When a drive tray's front lever is unlatched, it should swing out by itself and stay there, whichever way the shelf stands. Requirements, in mm from the lever's axis with the lever shut:

- Swing 50° to open, clockwise seen from above. The lever's weight asks for 4.5 N·mm at worst; keep the closing moment below 20 N·mm.
- Hub 5.9 across, in a well 8.4 across; 2.65 of height between the well's floor and the bearing above.
- Lever: a slot 1 wide, its middle 3.25 beside the axis on the front side, runs 7.5 out at the well's floor, to the right and 30° to the rear.
- Housing: a fixed rib can take the force 5.3 to the right of the axis and 7.3 behind it.
- Indoor air, no lubrication.
- 200,000 a year.

A torsion coil round the hub uses space that is already there and pushes over the whole swing. It is coiled from 0.5 stainless 301 spring wire, which needs no plating.

With 3.5 turns at a mean diameter of 7, the rate is 190,000 × 0.5⁴ / (64 × 7 × 3.5) = 7.6 N·mm per radian. Wound by 60° with the lever open, it gives about 8 N·mm against the 4.5 needed; shut, at 110°, about 14.5. The wire then sees 32 × 14.5 / (π × 0.5³) = 1,180 MPa, which hard-drawn spring wire bears.

The coil is 2.3 high and 6.5 inside when wound, so it clears the hub by 0.3 all round. The lower leg is 7 long and lies in the slot. The upper is 14, to reach well past the rib, so that the rib can pick it up as the lever goes in.

The program draws the spring wound, as it sits with the lever shut. Coiled to that shape it would not push at all. Free, it must have 3.19 turns at a mean diameter of 7.67, with the upper leg 110° counterclockwise from the lower, seen from above; at 8.2 outside it still drops into the well.

CAD program (FreeCAD, mm):

```python
"""Handle spring, drawn as it sits with the lever shut, wound by 110°; this is not its free shape.

Both legs point along +x, the way the lever's slot runs; the lower one lies in that slot, the upper one bears on the housing's rib.
Free, the upper leg stands 110° counterclockwise from the lower, seen from +z.
"""

import FreeCAD as App
import Part
from FreeCAD import Vector

WIRE, TORSION_R, TORSION_TURNS, TORSION_PITCH = 0.5, 3.5, 3.5, 0.52
TORSION_LEGS = (7, 14)

coil = Part.makeHelix(
    TORSION_PITCH, TORSION_TURNS * TORSION_PITCH, TORSION_R, 0, True
)
coil.rotate(Vector(0, 0, 0), Vector(0, 0, 1), -90)
path = coil.Edges[0]

start = path.FirstParameter
profile = Part.makeCircle(WIRE / 2, path.valueAt(start), path.tangentAt(start))
spring = Part.Wire([path]).makePipeShell([Part.Wire([profile])], True, True)

legs = []
for end, length in enumerate(TORSION_LEGS):
    parameter = path.ParameterRange[end]
    section = Part.makeCircle(
        WIRE / 2, path.valueAt(parameter), path.tangentAt(parameter) * (2 * end - 1)
    )
    legs.append(Part.Face(Part.Wire([section])).extrude(Vector(length, 0, 0)))

for leg in legs:
    spring = spring.fuse(leg)

result = spring
Part.show(result)
```
